A crossbar with two soldering heads hangs from a vertical carriage by this piece. Take the carriage's middle as datum. Its two risers end in one upright plane, 43 to 53.5 mm to each side, with M5 threads 48 mm to each side at heights −36, 0 and +36. The crossbar is 50 mm high and 10 mm thick, its top edge at −116 and its back 7 mm ahead of the risers' plane; it has M4 threads 12 mm to each side at −141 and −125. Bar and heads weigh about 20 N, centred some 50 mm ahead of the joint, and move at 300 mm/s, so every gram counts for the drive and its brake. The product has one, and 200 are built a year.

Low mass and a level crossbar are what this joint asks for. A flat 6061-T6 plate, 12 mm thick, is cut by laser; the mill then adds only the rebate and the holes.

The plate is 107 mm wide across the risers and tapers to a 44 mm tab behind the crossbar. A window of 52 x 114 mm takes out 5,350 mm² x 12 mm, about 170 g, and leaves at least 17 mm of metal beside it and 11 mm above.

A rebate 5 mm deep across the tab gives the crossbar's top edge a ledge at −116, which squares it to the plate before the screws are tight. The plate itself can still turn on the risers: its M5 holes have 0.25 mm of play to each side, 60 mm from the middle at the corners, and 0.25 / 60 is 0.4 mm in every 100 mm of bar. So the bar is set level with a dial gauge before the six M5 screws are tightened. The 7 mm left behind it sets the bar's back at the required plane, and M4 x 16 screws from behind reach 9 mm into the bar. At the upper pair of screws the stress is 20 x 50 / 286 = 3.5 MPa. The six M5 heads, 5 mm high, sit in bores 5.5 mm deep and so lie 0.5 mm below the front. Six M5 and four M4 holes are all that the plate has, as only the risers and the bar are screwed to it.

The model, in CadQuery:

```python
"""Z plate. x and z run from the carriage's middle; y = 0 is the plate's front, and its back at y = 12 lies on the risers.
BEAM_Z and BAR_Z are the heights of the carriage's and the crossbar's middles above the bench."""

import cadquery as cq

CLEAR = {2.5: 2.9, 3: 3.4, 4: 4.5, 5: 5.5, 6: 6.6}
HEAD_BORE = {3: 6.2, 4: 7.6, 5: 9.5, 6: 11}
BEAM_Z = 549
Z_RISER = (43, 53.5)
Z_PLATE_SCREW_V = 48
Z_PLATE_SCREW_U = (-36, 0, 36)
Z_PLATE_T, Z_PLATE_TOP, Z_PLATE_WAIST, Z_PLATE_TAB, Z_PLATE_REBATE = 12, 43, -41, (22, -149), 5
WINDOW_W, WINDOW_Z = 52, (-82, 32)
BAR_H = 50
BAR_Z = 408
BAR_SCREWS = (12, (0, 16))

half, (tab, bottom), bar = Z_RISER[1], Z_PLATE_TAB, BAR_Z - BEAM_Z
shoulder = bar + BAR_H / 2 - 2
front = cq.Workplane("XZ")

right_side = [(half, Z_PLATE_TOP), (half, Z_PLATE_WAIST), (tab, shoulder), (tab, bottom)]
left_side = [(-x, z) for x, z in reversed(right_side)]

plate = (
    front.polyline(right_side + left_side)
    .close()
    .extrude(-Z_PLATE_T)
    .edges("|Y")
    .filter(lambda e: abs(e.Center().z - shoulder) > 1)
    .fillet(2)
    .edges("|Y")
    .filter(lambda e: abs(e.Center().z - shoulder) < 1)
    .fillet(4)
)

window = (
    front.center(0, sum(WINDOW_Z) / 2)
    .slot2D(WINDOW_Z[1] - WINDOW_Z[0], WINDOW_W, 90)
    .extrude(-Z_PLATE_T)
)
rebate = (
    cq.Workplane("XY", origin=(0, 0, bottom))
    .box(2 * half, Z_PLATE_REBATE, bar + BAR_H / 2 - bottom, centered=(True, False, False))
)

result = (
    plate.cut(window)
    .cut(rebate)
    .copyWorkplane(cq.Workplane("XZ"))
    .pushPoints([(x, z) for x in (-Z_PLATE_SCREW_V, Z_PLATE_SCREW_V) for z in Z_PLATE_SCREW_U])
    .cboreHole(CLEAR[5], HEAD_BORE[5], 5.5, Z_PLATE_T)
    .copyWorkplane(cq.Workplane("XZ", origin=(0, Z_PLATE_REBATE, bar)))
    .pushPoints([(x, z) for x in (-BAR_SCREWS[0], BAR_SCREWS[0]) for z in BAR_SCREWS[1]])
    .hole(CLEAR[4], Z_PLATE_T)
)
```
